We need the bar that carries the gripper in front of a fruit picker's wrist. Datum: the bar's rear end, on its own axis.

At the rear it stands in a slot 20.2 wide and 3 deep in a round adapter, and an M8 x 30 screw comes through the adapter along the axis, reaching 16 mm into the bar. The gripper's plastic clamp has a channel 20.5 wide and surrounds the bar from 57 to 99 mm. Two M5 x 20 screws enter from below at 68 and 88 mm, with 10 mm of clamp under their heads. The gripper's body lies 18 mm above the axis and ends 162 mm out.

Gripper and fingers weigh 0.6 kg. Allow for a 50 N snag at the finger tips, 277 mm out. Wet leaves brush past it. Sixty a year.

The snag gives the largest load: 50 × 0.277 = 14 N·m at the rear end. A solid 20 mm square has a section modulus of 1,333 mm³, so the stress is about 10 N/mm². Aluminium 6061-T6 is ample and keeps weight off the wrist.

Cold-drawn square bar of that size fits slot and channel as it comes (extruded bar can be 0.25 mm over, too wide for the slot), so the part is sawn to length, drilled, tapped and anodised; no face needs milling. The slot's sides stop it from turning, which lets one central screw hold it. That M8 thread is 18.5 mm deep for the screw's 16.

The two M5 threads, 12 mm deep, are drilled from below. They end inside the bar, and the screws reach 10 mm into them. The bar is 153 mm long and runs on past the clamp, stopping 9 mm short of the gripper's front.

CAD program (build123d, mm):

```python
"""Tool stem. z runs forward along the bar from its rear end; x is up."""

from math import cos, radians, sin
from build123d import *

TAP_DRILL = {2.5: 2.05, 3: 2.5, 4: 3.3, 5: 4.2, 6: 5, 8: 6.8, 10: 8.5, 16: 14}
FLANGE_T = 105
ADAPTER_T = 17
STEM = 20
STEM_SLOT = 3
STEM_END = 272
STEM_START = FLANGE_T + ADAPTER_T - STEM_SLOT
CLAMP_T = 197
STEM_SCREWS = 20
MIN = (Align.CENTER, Align.CENTER, Align.MIN)
CUT = Mode.SUBTRACT


def polar(r, angle, z=0):
    return Vector(r * cos(radians(angle)), r * sin(radians(angle)), z)


def frame(origin, x, z):
    return Plane(origin, x_dir=x, z_dir=z).location


def broken(points):
    """A polygon whose corners (a, b, chamfer) are chamfered."""
    out = []
    for before, here, after in zip(points[-1:] + points[:-1], points, points[1:] + points[:1]):
        p = Vector(*here[:2])
        out += [p + (Vector(*q[:2]) - p).normalized() * here[2] for q in (before, after)] if len(here) > 2 else [p]
    return [(round(p.X, 4), round(p.Y, 4)) for p in out]


def outline(points, plane=Plane.XY):
    """A sketch through corners (a, b) or (a, b, radius)."""
    with BuildSketch(plane) as sketch:
        with BuildLine():
            Polyline(*[p[:2] for p in points], close=True)
        make_face()
        for radius in {p[2] for p in points if len(p) > 2}:
            spots = [Vector(*p[:2]) for p in points if p[2:] == (radius,)]
            fillet([v for v in sketch.vertices() if any((Vector(v) - s).length < 1e-4 for s in spots)], radius)
    return sketch.sketch


def turn(points, mode=Mode.ADD, at=Location()):
    """Revolves a half section (radius, z, chamfer) about the z axis of a frame."""
    plane = Plane(at)
    revolve(at * outline(broken(points), Plane.XZ), axis=Axis(plane.origin, plane.z_dir), mode=mode)


class Holes:
    """A set of like holes. Each goes in along -z of its place: plain (d), tapped (m, to tap deep) or reamed, with a countersink or not.
    Blind holes end in the drill's point; a fine thread has its pitch."""

    def __init__(self, places, depth, d=None, m=None, tap=None, sink=None, ream=False, blind=False, pitch=None, on=Location()):
        self.places = [on * (p if isinstance(p, Location) else Pos(*p)) for p in places]
        self.depth, self.m, self.tap, self.sink, self.ream, self.pitch = depth, m, tap, sink, ream, pitch
        self.d, self.blind = d or (m - pitch if pitch else TAP_DRILL[m]), blind or bool(tap)


def drill(*sets):
    for holes in sets:
        r, core = (holes.m or holes.d) / 2, holes.d / 2
        mouth = [(holes.sink / 2, 1), (holes.sink / 2, 0), (r, r - holes.sink / 2)] if holes.sink else [(r, 1)]
        bottom = [(r, -holes.tap), (core, -holes.tap), (core, -holes.depth)] if holes.tap else [(r, -holes.depth)]
        with BuildPart() as tool:
            turn([(0, 1), *mouth, *bottom, (0, -holes.depth - 0.3 * holes.d * holes.blind)])
        add([place * Rot(0, 0, 30) * tool.part for place in holes.places], mode=CUT)


def under(z):
    """A face that looks toward -z; x stays."""
    return frame((0, 0, z), (1, 0, 0), (0, 0, -1))


def radial(r, angle, z):
    return frame(polar(r, angle, z), (0, 0, 1), polar(1, angle))


def stem_holes():
    return [Holes([(0, 0)], 22, m=8, tap=18.5, on=under(0)),
            Holes([radial(STEM / 2, 180, CLAMP_T - STEM_START + s * STEM_SCREWS / 2) for s in (-1, 1)], 14.5, m=5, tap=12)]


with BuildPart() as stem:
    Box(STEM, STEM, STEM_END - STEM_START, align=MIN)
    drill(*stem_holes())

result = stem.part
```
